Design the upper floor of our delivery robot's base. Positions are (x, y) in mm from the midpoint between the drive wheels, y rearward.

- Posts below, M6: x ±104 at y −125, 48, 190. The body's cross members stand over the rear four.
- Wheel springs push up at (±150, 0) with 130 N, M4; rubber stops at (±150, 60), M5.
- Tyres, x 177 to 218, rise level with it.
- Lidar, 76 across, passes through at (0, −78); its carrier, M4: (±46, −78 ±28).
- Circuit boards on 4.2 mm press-in standoffs: (0, 119); x ±75, ±86, ±160 at y 75, 163.
- Shell, M3: (0, −190), (±190, −182), (±198, 118).
- Camera, 90 wide, ahead of y −217; hanger, M3: (±42, −205).
- Brake resistor, M3: (19.85, 0.7), (−19.85, −20.7).
- Leads: (±114, 0), (0, −160), (−72, −64).

The shell leaves x ±225, y −250 to 230, corners R100. We need 2,000 a year.

Everything on this part is a hole or an edge in one plane, so it is a flat plate: aluminium 5052-H32, 5 mm thick, laser-cut. The small holes are drilled or tapped afterwards in a jig. At 5 mm the rubber stops' M5 studs get one full diameter of thread without nuts.

The body's load passes straight through the plate into the posts, whose screws pass 6.6 mm clearance holes. The springs push up only 66 mm from the nearest posts.

Each flank has a notch 90 mm long, open to the edge and starting at x 169, which leaves 8 mm beside the tyre as it rises. The lidar's hole is 79 mm, 1.5 mm clear all round. A notch 104 mm wide in the nose lets the camera pass. The leads get two 28 mm holes, a 20 mm hole and a 150 x 22 mm slot, all large enough to take rubber trims. The outline follows the shell's plan and stays inside it.

The model, in CadQuery:

```python
"""Deck."""

from math import asin, cos, radians, degrees, sin, tan
import cadquery as cq

SIDES = (-1, 1)
CLEAR = {3: 3.4, 4: 4.5, 5: 5.5, 6: 6.6}  # clearance holes, ISO 273 medium


def corners(x, y, about=(0, 0)):
    return [(about[0] + sx * x, about[1] + sy * y) for sx in SIDES for sy in SIDES]


def pair(x, y=0):
    return [(s * x, y) for s in SIDES]


FRONT_Y = -246
CORNER_X, CORNER_Y, CORNER_R = 129, -148, 92
TAIL_Y, TAIL_R = 156, 75
SIDE_DRAFT = 0.6
LIDAR_Y = -78
LIDAR_HOLE = 79
FRONT_WELLS = [*pair(190, -182), (0, -190)]
REAR_WELLS = pair(198, 118)
BAY_Y = 119
DECK_T = 5
DECK_GROW = -12
TYRE_NOTCH = (56, 90)  # a drive wheel rises into it while its arm squeezes the bump buffer
POST_X = 104
PEDESTAL_Y = (48, 190)
POSTS = [p for y in (-125, *PEDESTAL_Y) for p in pair(POST_X, y)]
SUPPLY_AT = (-72, 143)
SUPPLY_PORT, SUPPLY_PORT_D = (SUPPLY_AT[0], -64), 20
CUT_R = 4
BRAKE_Y = -10
BRAKE_SCREWS = [(s * 19.85, BRAKE_Y + s * 10.7) for s in SIDES]  # the 39.7 x 21.4 pattern of a 50 W aluminium-clad resistor
LIDAR_PLATE_SCREWS = corners(46, 28, (0, LIDAR_Y))
HANGER_SCREWS = pair(42, -205)
CAMERA_NOTCH = (104, -213)
MOTOR_LEAD_X, MOTOR_PORT_D, FRONT_PORT_Y, FRONT_PORT = 114, 28, -160, (150, 22)
POWER_W, POWER_L, DRIVER_W, DRIVER_L, DRIVER_X, BOARD_HOLE_IN = 160, 98, 84, 98, 123, 5
WHEEL_X = 197
ARM_X = 150
BUFFER_Y = 60
SPRINGS = pair(ARM_X)


def polar(centre, radius, angle):
    return centre[0] + radius * cos(radians(angle)), centre[1] + radius * sin(radians(angle))


def flipped(point):
    return -point[0], point[1]


def crown(across, rise, corner_r):
    """Angle from the axis at which a crown that rises so far over two corner centres meets the corners' arcs."""
    radius = (across**2 + rise**2 - corner_r**2) / (2 * (rise - corner_r))
    return degrees(asin(across / (radius - corner_r)))


CORNER = (CORNER_X, CORNER_Y)
CROWN_ANGLE = crown(CORNER_X, CORNER_Y - FRONT_Y, CORNER_R)
TAIL = (CORNER_X + (CORNER_R - TAIL_R) / cos(radians(SIDE_DRAFT)) + (TAIL_Y - CORNER_Y) * tan(radians(SIDE_DRAFT)), TAIL_Y)


def plan(grow):
    """The plan of base and body, grown all round."""
    nose = [polar(CORNER, CORNER_R + grow, a) for a in (CROWN_ANGLE - 90, -45, -SIDE_DRAFT)]
    rear = [polar(TAIL, TAIL_R + grow, a) for a in (-SIDE_DRAFT, 45, 90)]
    return (
        cq.Workplane("XY")
        .moveTo(*flipped(nose[0]))
        .threePointArc((0, FRONT_Y - grow), nose[0])
        .threePointArc(nose[1], nose[2])
        .lineTo(*rear[0])
        .threePointArc(rear[1], rear[2])
        .lineTo(*flipped(rear[2]))
        .threePointArc(flipped(rear[1]), flipped(rear[0]))
        .lineTo(*flipped(nose[2]))
        .threePointArc(flipped(nose[1]), flipped(nose[0]))
        .close()
    )


def notches(width, length, places):
    """Cutters with rounded corners, as thick as the deck."""
    return cq.Workplane("XY").pushPoints(places).rect(width, length).extrude(DECK_T).edges("|Z").fillet(CUT_R)


BUFFERS = pair(ARM_X, BUFFER_Y)
BOARD_Y = BAY_Y
POWER_HOLES = corners(POWER_W / 2 - BOARD_HOLE_IN, POWER_L / 2 - BOARD_HOLE_IN) + [(0, 0)]
DRIVER_HOLES = corners(DRIVER_W / 2 - BOARD_HOLE_IN, DRIVER_L / 2 - BOARD_HOLE_IN)
BOARD_SCREWS = [(x, BOARD_Y + y) for x, y in POWER_HOLES] + [(s * DRIVER_X + x, BOARD_Y + y) for s in SIDES for x, y in DRIVER_HOLES]
STANDOFF_D = 4.2

deck = (
    plan(DECK_GROW)
    .extrude(DECK_T)
    .cut(notches(CAMERA_NOTCH[0], 40, [(0, CAMERA_NOTCH[1] - 20)]))
    .cut(notches(*TYRE_NOTCH, pair(WHEEL_X)))
)

deck = (
    deck.pushPoints(POSTS).circle(CLEAR[6] / 2).cutThruAll()
    .pushPoints([(0, LIDAR_Y)]).circle(LIDAR_HOLE / 2).cutThruAll()
    .pushPoints(BOARD_SCREWS).circle(STANDOFF_D / 2).cutThruAll()
    .pushPoints(SPRINGS + LIDAR_PLATE_SCREWS).circle(4 / 2).cutThruAll()
    .pushPoints(BUFFERS).circle(5 / 2).cutThruAll()
    .pushPoints(FRONT_WELLS + REAR_WELLS + HANGER_SCREWS + BRAKE_SCREWS).circle(3 / 2).cutThruAll()
)

# Ways for the leads
deck = (
    deck.pushPoints(pair(MOTOR_LEAD_X)).circle(MOTOR_PORT_D / 2).cutThruAll()
    .pushPoints([(0, FRONT_PORT_Y)]).slot2D(*FRONT_PORT).cutThruAll()
    .pushPoints([SUPPLY_PORT]).circle(SUPPLY_PORT_D / 2).cutThruAll()
)

result = deck
```
